Where a drone's leg meets its skid, we need a joint. The skid is a 12 mm tube that runs straight through, fore and aft, and stays in for good. The leg is a 16 mm tube, square to the skid, and must be removable.

Measure from the skid's axis, up along the leg. The leg's end lies at 7.5 mm. A 3.2 mm hole crosses the leg at 12 mm, square to both tubes. Soft sleeves on the skid begin 24 mm either side of the leg's axis. The ground lies 11 mm below the skid's axis, and the leg leans 24° sideways from vertical.

A landing pushes up with 74 N. If the skid touches down on one end, that force acts 137 mm from the leg, which makes 10 N m. No play, please: the drone stands on this. It gets wet and muddy. Quantity: 2,000 a year.

Two crossing bores with screw seats make a natural moulding, and PA6-GF30 is stiff enough for the 10 N m case, though a wet test should confirm it.

The skid's barrel is 46 mm long, so it ends 1 mm short of each sleeve. At 17 mm across, it stays 2.5 mm off the ground. Its bore is 12.1 mm at the middle and opens by 0.5° toward both ends for the core pins. Epoxy fills that gap and holds the skid for good.

The leg stands 22.5 mm deep in a 16.05 mm seat, moulded without draft. A 1.2 mm slit cuts the upper 12 mm, and two screws through ears, 25 mm apart, pinch it shut. Below the slit the wall stays a closed ring round the leg's end. The ears' undersides slope into the wall to spread their load.

A bolt through the leg at 12 mm keeps it in. Its head and nut lie in pockets, and hexagonal pockets also stop the ear nuts turning.

The part in CadQuery (millimetres):

```python
"""Skid tee. The skid runs along Y through the origin and the leg along Z; heads lie toward +X, and nuts are trapped toward -X."""

import math

import cadquery as cq

SCREW_HOLE = 3.2  # clearance for M3
DRAFT, LEAD_IN, BLEND_R = 1, 0.5, 1  # of the mouldings
LEG_BORE = 16.05  # without draft: moulded on a polished core
NUT_POCKET, HEAD_POCKET = 5.7, 6.2  # pinch screws take 0.25 N m above the nut's drag (400 N), cross bolts half of that
TEE_HEIGHT, TEE_LENGTH, TEE_D, TEE_SKID_D, TEE_ROOT_D = 30, 46, 22, 17, 15
TEE_CONE, TEE_SHOULDER_R = 10, 2
TEE_FLOOR, TEE_SLIT, TEE_SLIT_END = 7.5, 1.2, 18  # above the skid's axis; a closed ring below the slit holds the leg's end
TEE_SKID_BORE = 12.1  # at the middle; the skid is bonded in with epoxy
EAR_PITCH, EAR_Z, EAR_D, EAR_THICK, EAR_SEAT = 25, 25, 9, 6, 4.5
EAR_SLOPE = 40  # of the ears' undersides, which spreads their load into the wall
TEE_BOLT_Z, TEE_BOLT_SEAT = 12, 9.1  # the bolt through the leg lies flush on both sides
EAR_HOLES = [(EAR_PITCH / 2, EAR_Z), (-EAR_PITCH / 2, EAR_Z)]
TEE_SEATS = [(EAR_HOLES, EAR_SEAT), ([(0, TEE_BOLT_Z)], TEE_BOLT_SEAT)]  # holes, and how far out their heads and nuts bear

flare = math.atan2((TEE_D - TEE_ROOT_D) / 2, TEE_CONE)
shoulder = TEE_SHOULDER_R * math.tan(flare / 2)
tee = (
    cq.Workplane("XZ")
    .lineTo(TEE_ROOT_D / 2, 0)
    .lineTo(TEE_D / 2 - shoulder * math.sin(flare), TEE_CONE - shoulder * math.cos(flare))
    .tangentArcPoint((TEE_D / 2, TEE_CONE + shoulder), relative=False)
    .lineTo(TEE_D / 2, TEE_HEIGHT)
    .lineTo(0, TEE_HEIGHT)
    .close()
    .revolve(360, (0, 0, 0), (0, 1, 0))
)
skid = cq.Workplane("XZ", origin=(0, TEE_LENGTH / 2, 0)).circle(TEE_SKID_D / 2).extrude(TEE_LENGTH)
tee = tee.union(skid).edges("%BSPLINE").fillet(BLEND_R)

slope = math.radians(EAR_SLOPE)
ear_top = EAR_Z + EAR_D / 2
ear_y = EAR_PITCH / 2 + EAR_D / 2 * math.cos(slope)
ear_z = EAR_Z - EAR_D / 2 * math.sin(slope)
foot_y = ear_y - EAR_PITCH / 2 * math.sin(slope)
foot_z = ear_z - EAR_PITCH / 2 * math.cos(slope)
ears = (
    cq.Workplane("YZ")
    .moveTo(-EAR_PITCH / 2, ear_top)
    .lineTo(EAR_PITCH / 2, ear_top)
    .tangentArcPoint((ear_y, ear_z), relative=False)
    .lineTo(foot_y, foot_z)
    .lineTo(-foot_y, foot_z)
    .lineTo(-ear_y, ear_z)
    .tangentArcPoint((-EAR_PITCH / 2, ear_top), relative=False)
    .close()
    .extrude(EAR_THICK, both=True, taper=DRAFT)
)
tee = tee.union(ears)

skid_bore = cq.Workplane("XZ").circle(TEE_SKID_BORE / 2).extrude(TEE_LENGTH / 2, both=True, taper=-DRAFT / 2)
leg_bore = cq.Workplane("XY", origin=(0, 0, TEE_FLOOR)).circle(LEG_BORE / 2).extrude(TEE_HEIGHT)
tee = (
    tee.cut(skid_bore)
    .cut(leg_bore)
    .faces(">Z")
    .edges(cq.selectors.RadiusNthSelector(0))
    .chamfer(LEAD_IN)
)

slit = (
    cq.Workplane("XZ", origin=(0, 0, TEE_HEIGHT))
    .slot2D(2 * (TEE_HEIGHT - TEE_SLIT_END), TEE_SLIT, 90)
    .extrude(TEE_LENGTH / 2, both=True)
)
tee = tee.cut(slit)

for holes, seat in TEE_SEATS:
    screws = cq.Workplane("YZ").pushPoints(holes).circle(SCREW_HOLE / 2).extrude(seat, both=True)
    heads = (
        cq.Workplane("YZ", origin=(seat, 0, 0))
        .pushPoints(holes)
        .circle(HEAD_POCKET / 2)
        .extrude(TEE_D / 2, taper=-DRAFT)
    )
    tee = tee.cut(screws).cut(heads)
    for y, z in holes:
        nut = (
            cq.Workplane(cq.Plane(origin=(-seat, y, z), xDir=(0, 1, 0), normal=(-1, 0, 0)))
            .polygon(6, NUT_POCKET, circumscribed=True)
            .workplane(offset=TEE_D / 2)
            .polygon(6, NUT_POCKET + TEE_D * math.tan(math.radians(DRAFT)), circumscribed=True)
            .loft(ruled=True)
        )
        tee = tee.cut(nut)

result = tee
```
